The head of a bottle-top burette must turn to face any way on its bottle, keep its aim and let no vapour past, so a ring goes between the two. Measured down from the head's underside, the head's 30 mm neck is 8.2 mm long, carries a 30 x 2 O-ring at its top and has a barb 0.45 mm proud with its upper edge at 6.6 mm; a union nut with a 37.6 mm opening presses down at 4.5 mm, and the bottle's rim, flat from 30 to 43 mm diameter, lies at 8.5 mm. The nut clamps with about 220 N, a full bottle of 2.2 kg may hang from the head, and a 10 N push on the outlet, 249 mm out, tilts it with 2.5 N m. Plan for titrant vapour, dilute acids and bases, 15 to 40 C and 10,000 rings a year.

The nut has to clamp something that the head can still turn in. A 4 mm flange is squeezed between nut and rim, and the head stands on the ring's top face. The neck stops 0.3 mm short of the rim, so it is never clamped.

The O-ring's gland is 1.6 mm deep, which squeezes the 2 mm cord by 20 %. That seals the neck in the ring and gives the friction that holds the aim. Below it the bore guides the neck with about 0.1 mm all round.

Under the ring a second O-ring, 36 x 1.5 and of the same rubber as the neck's, seals the rim. The nut would press a flat underside on the rim with only 220/(π/4 × (43² - 32²)) = 0.34 MPa, too little to make hard PP vapour-tight on a hard rim. The groove is 1.2 mm deep, which squeezes the cord by 20 %, and 2 mm wide. Its inner diameter of 36.5 mm stretches the O-ring slightly, so that it stays in when the head is lifted off. The squeeze takes 1 to 1.5 N per mm of cord, at most π × 38 × 1.5 = 179 N, so the nut's 220 N still brings the ring down on the rim.

A step at 6.5 mm hooks over the barb. Going on, the barb has to pass a bore 0.74 mm smaller, about 2.5 % of stretch, which PP allows. A hanging bottle puts 22/(π × 30.5 × 0.37) = 0.6 MPa on the step. The tilt puts about 2,500/(18.5 + 15.3) = 74 N on one side of it, which is to be tested.

The ring is injection moulded. The bore widens both ways from the step, so the mould halves meet there without side cores. The groove opens straight down and needs none either.

CAD program (CadQuery, mm):

```python
"""Swivel ring. The union nut clamps it on the rim. The head stands on it and turns in its O-ring, which seals the neck and keeps the head's aim. A second O-ring, in its underside, seals the rim."""

import cadquery as cq

SQUEEZED = 0.8  # what is left of an O-ring's cord in its gland
SEAT = -8.5
COLLAR_LIP = -4.5
SWIVEL_R = 18.6
SWIVEL_CORD = 2
SWIVEL_GLAND = 2.7
SWIVEL_STEP = -6.5
BLOCK_NECK = 15
LEAD_IN = 0.5
RIM_CORD = 1.5  # the O-ring on the bottle's rim, 36 x 1.5
RIM_GROOVE_D = 36.5  # inner diameter of its groove
RIM_GROOVE_W = 2

gland = BLOCK_NECK + SQUEEZED * SWIVEL_CORD
groove = RIM_GROOVE_D / 2
groove_floor = SEAT + SQUEEZED * RIM_CORD

result = (
    cq.Workplane("XZ")
    .polyline([
        (BLOCK_NECK + 1, SEAT),
        (groove, SEAT),
        (groove + 0.02, groove_floor),
        (groove + RIM_GROOVE_W - 0.02, groove_floor),
        (groove + RIM_GROOVE_W, SEAT),
        (21.6, SEAT),
        (21.5, COLLAR_LIP),
        (SWIVEL_R, COLLAR_LIP),
        (SWIVEL_R - 0.06, 0),
        (gland + 0.3, 0),
        (gland + 0.02, -LEAD_IN),
        (gland - 0.01, -SWIVEL_GLAND),
        (BLOCK_NECK + 0.5, -SWIVEL_GLAND),
        (BLOCK_NECK + 0.12, -SWIVEL_GLAND - 1),
        (BLOCK_NECK + 0.08, SWIVEL_STEP),
        (BLOCK_NECK + 0.9, SWIVEL_STEP),
    ])
    .close()
    .revolve(360, (0, 0, 0), (0, 1, 0))
)
```
